Please do the long member of a garden cart's pull handle, 30,000 a year. Datum is its pivot at the foot, an M8 cross bolt. A plastic socket with a round 20.4 mm bore holds the foot from 16 mm below the bolt to 25 mm above it.

At the top a steel clevis is fixed on; its hitch pin must stand 580 mm above the pivot, and it is 46 mm from the clevis's back to that pin. The hand pulls on a bar 724 mm above the pivot. It must stand 200 N sideways there, with the steering hard against its stop, without staying bent. Behind a tractor it pulls 2,100 N lengthwise. Keep it light, and expect rain.

Sideways bending decides the section. It peaks where the shaft leaves its socket, 699 mm below the hand. S355 tube of 20 × 2 mm fits the socket and sees 200 N × 699 mm / 464 mm³ = 301 MPa, against a yield of 355. With a 1.5 mm wall it would see 372 and stay bent. The margin is thin: a set begins at about 235 N.

The tube is 550 mm long, from 16 mm below the pivot to the clevis's back at 534 mm. The 8.4 mm cross hole lies inside the socket, where the bending has already fallen off. Towing leaves about 78 mm² beside the hole, so 2,100 N is only 27 MPa.

It is sawn from stock and cross-drilled. The clevis is welded on its end, and both are powder coated.

The part in FreeCAD (millimetres):

```python
"""Handle shaft."""

import FreeCAD as App
import Part
from FreeCAD import Vector

PIVOT_HOLE = 8.4
SHAFT_D, SHAFT_WALL, SHAFT_TAIL, SHAFT_TOP = 20, 2, 16, 534

base = Vector(0, 0, -SHAFT_TAIL)
length = SHAFT_TAIL + SHAFT_TOP
outer = Part.makeCylinder(SHAFT_D / 2, length, base)
bore = Part.makeCylinder(SHAFT_D / 2 - SHAFT_WALL, length, base)
shaft = outer.cut(bore)
pivot = Part.makeCylinder(
    PIVOT_HOLE / 2, 2 * SHAFT_D, Vector(0, -SHAFT_D, 0), Vector(0, 1, 0)
)

result = shaft.cut(pivot)
Part.show(result)
```
